Two of a 29 g quadcopter's four rotors turn clockwise, seen from above, and 400,000 such propellers are needed a year. Each sits on a motor's 0.8 mm shaft, which ends 3.9 mm above the top of the motor's housing, and gives about 13 g of thrust at 23,000 rpm with up to 1 mN m of torque; the next rotor's axis is 62 mm away, and nothing may stand more than 10 mm above the housing. Owners push on spares without tools, the blades will strike walls and furniture, and one raised dot on the drone marks the corners where this hand belongs.

Polypropylene bends in a strike where a stiffer plastic would snap, and it gives a little when pressed on the shaft.

The propeller is 47.6 mm across, so neighbouring discs stay over 14 mm apart. The two blades are widest, 8.2 mm in plan, at 15 mm radius. Their pitch falls from 26° at the root to 15° at the tip, because the outer part moves faster. They thin from 0.85 mm in the middle to 0.45 mm at the edges.

Only friction drives it. At 1 mN m the 0.4 mm shaft radius carries 2.5 N. The bore is 0.75 mm, held between 0.70 and 0.785 mm, so even the loosest grips. The shaft's end meets a web 3.2 mm up the hub, which sets the underside 0.7 mm above the housing. The hub is 5.6 mm high.

One pip under each blade matches the dot on the drone.

The part in build123d (millimetres):

```python
"""Propeller A. Turns clockwise, seen from above.

z = 0 is the hub's underside, 0.7 above the top of the motor's housing.
POD_TOP (that top), MOTOR_Z and PROP_Z are heights above the ground under the standing drone.
"""

import math
from build123d import *

DRAFT = 1
LEAD_IN = 0.3
PIPS = {-1: 1, 1: 2}  # so many pips under a blade and at its corner of the drone match a spare propeller to its motor
PIP_R, PIP_H, PIP_PITCH = 0.5, 0.25, 1.8
POD_TOP = 27.7
LIP_T = 1.1
SHAFT_L = 5
MOTOR_Z = POD_TOP - LIP_T
PROP_Z, HUB_H, HUB_R, STEM_R, STEM_H = 28.4, 5.6, 2.25, 1.8, 1.3
HUB_BORE, HUB_WEB = 0.75, 0.9  # presses on the 0.8 shaft until its end meets a web
PIP_AT = 4.5  # radius of the first pip
BLADE_Z, BLADE_T, BLADE_EDGE = 2.6, 0.85, 0.45
AEROFOIL, CAMBER = [(-1, 0), (-0.8, 0.7), (0, 1), (0.8, 0.7), (1, 0)], 0.7  # bulge along the chord, and the share of it on the back
BLADE = [(1.1, 1.8, 26), (3, 2.3, 25), (6, 2.95, 23), (9, 3.5, 21), (12, 3.9, 19), (15, 4.1, 17), (18, 4, 16),
         (20.3, 3.5, 15), (22.1, 2.6, 15), (23.2, 1.65, 15), (23.8, 0.5, 15)]  # radius, half width, pitch angle
ON_BASE = (Align.CENTER, Align.CENTER, Align.MIN)


def slope(height, draft=DRAFT):
    return abs(height) * math.tan(math.radians(draft))


def post(r, z0, z1, mode=Mode.ADD, draft=DRAFT):
    """A round post or hole at the current locations: radius r at z0, narrowing by the draft toward z1."""
    (low, r_low), (high, r_high) = sorted([(z0, r), (z1, r - slope(z1 - z0, draft))])
    with Locations((0, 0, low)):
        if draft:
            Cone(r_low, r_high, high - low, align=ON_BASE, mode=mode)
        else:
            Cylinder(r, high - low, align=ON_BASE, mode=mode)


def blade_plane(radius, pitch, hand):
    """The plane of a blade section; hand is +1 for a blade that turns anticlockwise."""
    return Plane((radius, 0, BLADE_Z), x_dir=(0, 1, 0), z_dir=(1, 0, 0)), hand * math.tan(math.radians(pitch))


hand = -1

with BuildPart() as blade:
    for radius, half, pitch in BLADE:
        plane, rise = blade_plane(radius, pitch, hand)
        full = (BLADE_T - BLADE_EDGE) * min(half / 1.8, 1)
        back, face = ([(u * half, u * half * rise + way * BLADE_EDGE / 2 + share * full * bulge) for u, bulge in AEROFOIL]
                      for way, share in ((1, CAMBER), (-1, CAMBER - 1)))
        with BuildSketch(plane):
            with BuildLine():
                Spline(*back)
                Spline(*face)
                Line(back[0], face[0])
                Line(back[-1], face[-1])
            make_face()
    loft()
    with Locations(*[(PIP_AT + k * PIP_PITCH, 0) for k in range(PIPS[hand])]):
        post(PIP_R + 0.1, BLADE_Z, BLADE_Z - BLADE_T / 2 - PIP_H, draft=15)
bore, depth = HUB_BORE / 2, MOTOR_Z + SHAFT_L - PROP_Z
with BuildPart() as rotor:
    with BuildSketch(Plane.XZ) as hub:
        Polygon((bore + 0.2, 0), (STEM_R, 0), (STEM_R + 0.1, STEM_H - 0.5), (HUB_R, STEM_H), (HUB_R, HUB_H), (bore, HUB_H),
                (bore, depth + HUB_WEB), (0, depth + HUB_WEB), (0, depth), (bore, depth), (bore, LEAD_IN), align=None)
        fillet(hub.vertices().group_by(Axis.Y)[-1].sort_by(Axis.X)[-1], 1.7)
    revolve(axis=Axis.Z)
    with PolarLocations(0, 2):
        add(blade.part)

result = rotor.part
```
